A rubber sleeve is pushed over a pipe inside a pool cleaner's valve chamber, and something has to keep it there through several pulses a second.

From the groove's first edge, z = 0 along the pipe: the pipe is 27.5 mm outside. The sleeve, before fitting, has a bore of 26.5 mm and is 32 mm outside in a groove 5 mm long; the groove's walls stand 0.6 and 0.8 mm high. The rubber has a modulus of about 2.2 MPa. The chamber round it has a bore of 47 mm, and water must pass freely between.

Each pulse loads the joint with 0.3 bar on a 28 mm bore, or 18 N. The owner replaces the sleeve by hand, so nothing sharp and no tools. Chlorinated water, always wet. 60,000 a year.

A screw clamp would need a tool and have sharp ends, so I use a plain closed ring that the owner slips over the soft sleeve into its groove.

On the pipe the sleeve swells to about 32.8 mm outside. The ring's bore is 31.6 mm, so it squeezes the 2.7 mm of rubber by 0.6 mm, or 23 %. Between ring and pipe a band of rubber 5 mm wide and 2.7 mm thick can't spread round them, and hardly along them, so it acts as if its modulus were up to 4.8 MPa, not 2.2. That presses with up to 0.23 x 4.8 = 1.1 MPa. In a ring 2.2 mm thick the hoop stress is then 1.1 x 15.8/2.2 = 7.9 MPa, which acetal can hold: at a long-term modulus of about 1300 MPa it stretches by 0.6 %, and that takes 0.1 mm of the 0.6 mm squeeze. It takes up hardly any water. Chlorine attacks it slowly, so its life in the pool is to be tested.

The ring is 5 mm wide and fills the groove, whose walls keep it in place. At 36 mm outside it leaves 5.5 mm all round for the water. Both edges of the bore are chamfered by 0.5 mm to ride over the rubber. It is moulded between two plates, with slight draft outside.

The part in CadQuery (millimetres):

```python
"""Retaining ring. Squeezes the rubber sleeve onto the pipe"""

import cadquery as cq

# A profile in (r, z), revolved about Z.
ring = (
    cq.Workplane("XZ")
    .polyline([(16.3, 0), (18, 0), (17.9, 5), (16.3, 5), (15.8, 4.5), (15.8, 0.5)])
    .close()
    .revolve(360, (0, 0, 0), (0, 1, 0))
)

result = ring
```
